Springs balance a robot's upper arm to within 12 N m. This part adds 0.6 N m on their side when the arm is level and less as it rises, and the arm's motor and brake hold what is left. It sits on a 12 mm shaft that a belt turns at the same angle as the arm, from 20 to 75 degrees above level. The shaft has a 4 mm wide key, which always points away from the arm, and the weight must hang out on the key's side. Past the belt pulley, 19.5 mm of shaft stands free, with an M5 screw and a 15 mm washer in its end to clamp the part against the pulley. It turns in open air on the outside of the machine, indoors. Five a year, each adjusted to its own machine.

What is asked for is a moment, so I put the mass well out from the shaft: a disc of 42 mm radius, centred 70 mm away. In 20 mm steel it weighs 0.87 kg and gives 0.87 x 9.81 x 0.07 = 0.6 N m with the arm level. That falls with the cosine of the arm's angle, to 0.56 N m at 20 degrees and 0.16 N m at 75.

The 20 mm thickness also suits the shaft. It is 0.5 mm more than the free length, so the end screw clamps the weight and not the shaft's end.

One flat outline does the rest: an eye of 18 mm radius round the shaft and a neck 26 mm wide, blended into both. The keyway faces the disc, so the neck backs it with solid steel. Mild steel plate is cut to the outline, then the bore is finished and the keyway cut. A machine that needs less has some of the disc's edge cut away.

CAD program (FreeCAD, mm):

```python
"""Trim weight. A belt turns it with the upper arm, and it adds up to 0.6 N m to the arm's balance."""

import math

import FreeCAD as App
import Part
from FreeCAD import Vector

LEAD_IN = 0.5
KEYS = {4: (4, 2.5, 1.8), 5: (5, 3, 2.3), 6: (6, 3.5, 2.8), 14: (9, 5.5, 3.8)}  # DIN 6885 by width: height, depth in the shaft, in the hub
TRIM_BORE = 12
WEIGHT_THICK, WEIGHT_EYE, WEIGHT_R, WEIGHT_ARM, WEIGHT_NECK = 20, 18, 42, 70, 26
LEVER_BLEND = 12


def hole(d, depth):
    return Part.makeCylinder(d / 2, depth, Vector(0, 0, -depth))


def seat(d, depth):
    """A bore that fits, with its lead-in."""
    lead_in = Part.makeCone(d / 2, d / 2 + LEAD_IN, LEAD_IN, Vector(0, 0, -LEAD_IN))
    return hole(d, depth).fuse(lead_in)


def hub_keyway(d, width, start, end):
    return Part.makeBox(d / 2 + KEYS[width][2], width, end - start, Vector(0, -width / 2, start))


def flipped(p):
    return Vector(p.x, -p.y, p.z)


def shank(eyes, depth, blend):
    """Round eyes (x, radius) on a straight shank."""
    ends = []
    neck = []
    for (x, radius), side in zip(eyes, (1, -1)):
        eye = Vector(x, 0, 0)
        reach = math.sqrt((radius + blend) ** 2 - (depth / 2 + blend) ** 2)
        centre = Vector(x + side * reach, depth / 2 + blend, 0)
        on_eye = eye + (centre - eye) * (radius / (radius + blend))
        on_neck = Vector(centre.x, depth / 2, 0)
        inward = (on_eye - centre) + (on_neck - centre)
        middle = centre + inward * (blend / inward.Length)
        ends.append([
            Part.Arc(flipped(on_neck), flipped(middle), flipped(on_eye)).toShape(),
            Part.Arc(flipped(on_eye), Vector(x - side * radius, 0, 0), on_eye).toShape(),
            Part.Arc(on_eye, middle, on_neck).toShape(),
        ])
        neck.append(on_neck)
    top = Part.LineSegment(neck[0], neck[1]).toShape()
    bottom = Part.LineSegment(flipped(neck[1]), flipped(neck[0])).toShape()
    return Part.Face(Part.Wire(ends[0] + [top] + ends[1][::-1] + [bottom]))


weight = shank([(0, WEIGHT_EYE), (WEIGHT_ARM, WEIGHT_R)], WEIGHT_NECK, LEVER_BLEND).extrude(Vector(0, 0, WEIGHT_THICK))
weight = weight.cut(seat(TRIM_BORE, WEIGHT_THICK).translated(Vector(0, 0, WEIGHT_THICK)))
weight = weight.cut(hub_keyway(TRIM_BORE, 4, 0, WEIGHT_THICK))

result = weight.removeSplitter()
Part.show(result)
```
